Two parallel noodle cutters, 16.25 mm apart, must turn in opposite directions at the same speed. Each carries one of these gears on a knurled end, 7.05 mm in diameter and 8 mm long, which starts at a shoulder. The cover's inside is 11.8 mm from that shoulder. A second pair of cutters runs alongside, with its nearest axis 22.75 mm away, and the gears of the two pairs must not touch.

The drive is by hand, with up to 3.5 N m if one cutter jams. Fine flour gets about, and only food-grade lubricant is allowed. At four gears a machine, the shop needs 400,000 a year.

Equal speed means equal gears, and 13 teeth of module 1.25 give exactly 16.25 mm. With 400,000 a year and a plain flat shape, the gear is pressed and sintered steel, soaked in food-grade oil.

The tip circle is 18.75 mm, which leaves 4 mm to the gears of the next pair. Although 13 teeth are few, the tips of an equal mate just stay within the usable flank, and the contact ratio is about 1.4. A waist below the flank clears those tips. Each tooth is thinned by 0.06 mm, for 0.12 mm of backlash.

The full 8 mm of the knurl is used as face width. In a jam the tooth force is 3500 / 8.125 = 430 N.

The 7 mm bore is 0.05 mm tight on the knurl and is pressed up to the shoulder, so no key is needed. About 3 mm of metal remains between bore and roots.

CAD program (FreeCAD, mm):

```python
"""Cutter gear."""

from math import acos, cos, degrees, hypot, pi, radians, sin, tan
import FreeCAD as App
import Part
from FreeCAD import Vector

CUT_MODULE = 1.25
CUT_TEETH = 13
CUT_GEAR_W = 8
CUT_GEAR_BORE = 7


def polar(radius, angle):
    return Vector(radius * cos(radians(angle)), radius * sin(radians(angle)), 0)


def spur_gear(module, teeth, tip_d, root_d, thinned, width, bore):
    """Involute teeth of 20 degrees, the first one on X; under the base circle a waist clears the mate's tips."""
    base = module * teeth / 2 * cos(radians(20))
    involute = lambda radius: degrees(tan(acos(base / radius)) - acos(base / radius))
    half = degrees(pi / 2 - thinned / module) / teeth + involute(module * teeth / 2)
    flank = [polar(r, half - involute(r)) for r in (base + (tip_d / 2 - base) * (i / 4) ** 1.5 for i in range(5))]
    waist, root = polar(0.7 * base + 0.3 * root_d / 2, half - 0.35), polar(root_d / 2 - 0.1 * module, half + 2)
    upper = [root, waist, *flank]
    lower = [Vector(p.x, -p.y, 0) for p in reversed(upper)]
    outline = Part.Wire([
        Part.Arc(*upper[0:3]).toShape(),
        Part.Arc(*upper[2:5]).toShape(),
        Part.Arc(*upper[4:7]).toShape(),
        Part.LineSegment(upper[6], lower[0]).toShape(),
        Part.Arc(*lower[0:3]).toShape(),
        Part.Arc(*lower[2:5]).toShape(),
        Part.Arc(*lower[4:7]).toShape(),
        Part.LineSegment(lower[6], upper[0]).toShape(),
    ])
    tooth = Part.Face(outline).extrude(Vector(0, 0, width))
    gear = Part.makeCylinder(root_d / 2, width).cut(Part.makeCylinder(bore / 2, width))
    gear = gear.multiFuse(
        [tooth.rotated(Vector(0, 0, 0), Vector(0, 0, 1), i * 360 / teeth) for i in range(teeth)]
    ).removeSplitter()
    corners = [
        e for e in gear.Edges
        if isinstance(e.Curve, (Part.Line, Part.LineSegment))
        and abs(hypot(e.CenterOfMass.x, e.CenterOfMass.y) - root_d / 2) < 0.01
    ]
    return gear.makeFillet(0.3 * module, corners)


tip, root = CUT_MODULE * (CUT_TEETH + 2), CUT_MODULE * (CUT_TEETH - 2.5)

result = spur_gear(CUT_MODULE, CUT_TEETH, tip, root, 0.06, CUT_GEAR_W, CUT_GEAR_BORE)
Part.show(result)
```
